- Job: barrel, mounting block and switch rail of a small air cylinder. Datum: front face and bore axis.
- Front plug, 1.5 to 14.5 mm deep: 17.04 mm across to 11 mm, then an O-ring for a 16 mm bore. It fills the bore where mounting screws cross.
- Piston: 15.92 mm lands. Air rooms at the stops: 14.5 to 17.5 and 41 to 44 mm deep.
- Rear plug: 16 mm O-ring seat, 16.9 mm flange, back at 47.8 mm, on a DIN 472 17 x 1 ring.
- M4 screws, 7 mm deep: two 14 mm apart through the wide faces, heads sunk both sides; two 12 mm apart through the narrow faces. M4 threads in both ends, 25 mm apart.
- Two M5 ports on one narrow face; round 4 mm switches.
- Loads: 1.05 MPa; rare 2 kN on either plug, outward.
- Room: 36 x 23 x 55 mm. 20,000 a year.

So many lengthwise features suggest a profile: 6063-T6, extruded solid, 32 x 20 mm, with four switch grooves that leave 1.6 mm to the bore. Each piece is sawn, faced to 50 mm, drilled, bored, honed and hard anodised as a running surface.

Both ends of the bore open to 17 mm through 30 degree cones, so seals slide in uncut. A lip, 0.7 mm thick, is rolled over the front plug; a face groove 21.2 mm across gives the tool room. At 2 kN the lip bends beyond yield by a simple sum, so the press fit must help, and I want a push-out test.

The mounting holes are cut with the plug in place, so the screw seats run flush.

The front port has a straight 1 mm duct. An end thread blocks the place above the rear air room, so that port sits at 38.5 mm and its duct slants back by 30 degrees.

The model, in build123d:

```python
"""Body. Barrel, mounting block and switch rail in one. The wide faces look to -Y and +Y, the ports to -X."""

from math import cos, radians, sin, tan
from build123d import *

BORE = 16
EDGE = 0.3  # broken edges and small lead-ins
LEAD = 30  # degrees of the lead-ins that seals pass
WIDTH, HEIGHT, LENGTH = 32, 20, 50
CORNER_R = 0.4
RAIL_PITCH, RAIL_D, RAIL_MOUTH, RAIL_DEPTH = 18, 4.3, 3.2, 4.6  # grooves for round 4 mm auto switches
MOUNT_AT, MOUNT_D = 7, 4.5  # clearance for M4, ISO 273 medium
TOP_PITCH = 14
SIDE_PITCH = 12
CBORE_D, CBORE_DEPTH = 7.6, 6.5  # for the head of an ISO 4762 M4 screw
END_PITCH, END_THREAD = 25, 4  # M4 x 0.7
END_DEPTH, END_DRILL, END_DRILL_DEPTH = 6, 3.3, 7.5
FRONT_PORT_AT, REAR_PORT_AT, PORT_STAGGER = 16.5, LENGTH - 11.5, 2
PORT_THREAD, PORT_DEPTH = 5, 5  # M5 x 0.8 for gasket-sealed air fittings
PORT_DRILL, PORT_DRILL_DEPTH = 4.2, 6.3
DUCT_D, DUCT_SLANT, DUCT_SHIFT, DUCT_LENGTH = 1, 30, 2, 3.5  # drillings from the ports to the bore
SEAT_D = 17  # seats of both covers
FRONT_SEAT_AT, REAR_SEAT_AT = 11, 47.1  # where their cones begin
MOAT_D, MOAT_DEPTH = 21.2, 1.5  # face groove that frees the lip for the rolling tool
LIP_ROOT_D, LIP_BORE, LIP_AT, LIP_R = 18.2, 15.4, 0.8, 0.6  # the lip as rolled over the rod cover
RING_GROOVE_AT, RING_GROOVE_D, RING_GROOVE_W = 47.7, 17.8, 1.1  # DIN 472 for a bore of 17
UP = (Align.CENTER, Align.CENTER, Align.MIN)


def half_section(*points):
    """A sketch for revolving about Z, from (diameter, z) corners."""
    with BuildSketch(Plane.XZ) as sketch:
        Polygon(*[(d / 2, z) for d, z in points], align=None)
    return sketch.sketch


def groove(root_d, top_d, z, width):
    """The half section of a square groove."""
    return half_section((root_d, z), (top_d, z), (top_d, z + width), (root_d, z + width))


def lead(d0, d1):
    """Length of a lead-in between two diameters."""
    return abs(d1 - d0) / 2 / tan(radians(LEAD))


def body_section():
    """The outline of the extrusion: a rectangle with four switch grooves."""
    with BuildSketch() as section:
        RectangleRounded(WIDTH, HEIGHT, CORNER_R)
        with GridLocations(RAIL_PITCH, HEIGHT - 2 * RAIL_DEPTH + RAIL_D, 2, 2):
            Circle(RAIL_D / 2, mode=Mode.SUBTRACT)
        with GridLocations(RAIL_PITCH, HEIGHT, 2, 2):
            Rectangle(RAIL_MOUTH, RAIL_DEPTH, mode=Mode.SUBTRACT)
    return section.sketch


def mounting_holes():
    """Both pairs of cross holes, as a solid to take away. They are cut through body and rod cover at once, after the cover is pressed in."""
    with BuildPart() as holes:
        with Locations(Plane.XZ * Pos(0, MOUNT_AT)):
            with GridLocations(TOP_PITCH, 0, 2, 1):
                Cylinder(MOUNT_D / 2, HEIGHT)
                with Locations((0, 0, (HEIGHT - CBORE_DEPTH) / 2), (0, 0, (CBORE_DEPTH - HEIGHT) / 2)):
                    Cylinder(CBORE_D / 2, CBORE_DEPTH)
        with Locations(Plane.YZ * Pos(0, MOUNT_AT)):
            with GridLocations(SIDE_PITCH, 0, 2, 1):
                Cylinder(MOUNT_D / 2, WIDTH)
    return holes.part


def tapped_hole(thread, depth, drill, drill_depth):
    """The half section of a blind tapped hole with a flat floor and a countersunk mouth."""
    mouth = 0.1
    return half_section((0, 0), (thread + 2 * mouth, 0), (thread, mouth), (thread, depth), (drill, depth), (drill, drill_depth), (0, drill_depth))


END_HOLES = [Plane((side * END_PITCH / 2, 0, z), z_dir=(0, 0, way)) for z, way in ((0, 1), (LENGTH, -1)) for side in (-1, 1)]
PORTS = [Plane((-WIDTH / 2, y, z), z_dir=(1, 0, 0)) for y, z in ((PORT_STAGGER, FRONT_PORT_AT), (-PORT_STAGGER, REAR_PORT_AT))]
DUCTS = [
    PORTS[0].offset(PORT_DRILL_DEPTH),
    Plane(PORTS[1].origin + Vector(PORT_DRILL_DEPTH, 0, DUCT_SHIFT), z_dir=(cos(radians(DUCT_SLANT)), 0, sin(radians(DUCT_SLANT)))),
]
rolled = True

with BuildPart() as body:
    extrude(body_section(), LENGTH)
    # Bore, with a seat for each cover and the groove of the retaining ring
    revolve(half_section(
        (0, 0), (SEAT_D, 0), (SEAT_D, FRONT_SEAT_AT), (BORE, FRONT_SEAT_AT + lead(SEAT_D, BORE)),
        (BORE, REAR_SEAT_AT - lead(SEAT_D, BORE)), (SEAT_D, REAR_SEAT_AT), (SEAT_D, LENGTH - EDGE),
        (SEAT_D + 2 * EDGE, LENGTH), (0, LENGTH)), mode=Mode.SUBTRACT)
    revolve(groove(BORE, RING_GROOVE_D, RING_GROOVE_AT, RING_GROOVE_W), mode=Mode.SUBTRACT)
    # Face groove and lip
    if rolled:
        Cylinder(MOAT_D / 2, MOAT_DEPTH, align=UP, mode=Mode.SUBTRACT)
        with BuildSketch(Plane.XZ) as lip:
            with Locations((LIP_BORE / 2, LIP_AT)):
                Rectangle((LIP_ROOT_D - LIP_BORE) / 2, MOAT_DEPTH - LIP_AT, align=(Align.MIN, Align.MIN))
            fillet(lip.vertices().group_by(Axis.X)[-1].sort_by(Axis.Y)[0], LIP_R)
        revolve(lip.sketch)
    else:
        revolve(groove(LIP_ROOT_D, MOAT_D, 0, MOAT_DEPTH), mode=Mode.SUBTRACT)
        revolve(half_section((0, 0), (SEAT_D + 2 * EDGE, 0), (SEAT_D, EDGE), (0, EDGE)), mode=Mode.SUBTRACT)
    # Mounting holes through the wide faces, through the narrow faces, and in both ends
    add(mounting_holes(), mode=Mode.SUBTRACT)
    for mouth in END_HOLES:
        revolve(mouth * tapped_hole(END_THREAD, END_DEPTH, END_DRILL, END_DRILL_DEPTH), Axis(mouth.origin, mouth.z_dir), mode=Mode.SUBTRACT)
    # Air ports and their ducts
    for mouth in PORTS:
        revolve(mouth * tapped_hole(PORT_THREAD, PORT_DEPTH, PORT_DRILL, PORT_DRILL_DEPTH), Axis(mouth.origin, mouth.z_dir), mode=Mode.SUBTRACT)
    with Locations(*[duct.offset(-DUCT_D) for duct in DUCTS]):
        Cylinder(DUCT_D / 2, DUCT_LENGTH + DUCT_D, align=UP, mode=Mode.SUBTRACT)

result = body.part
```
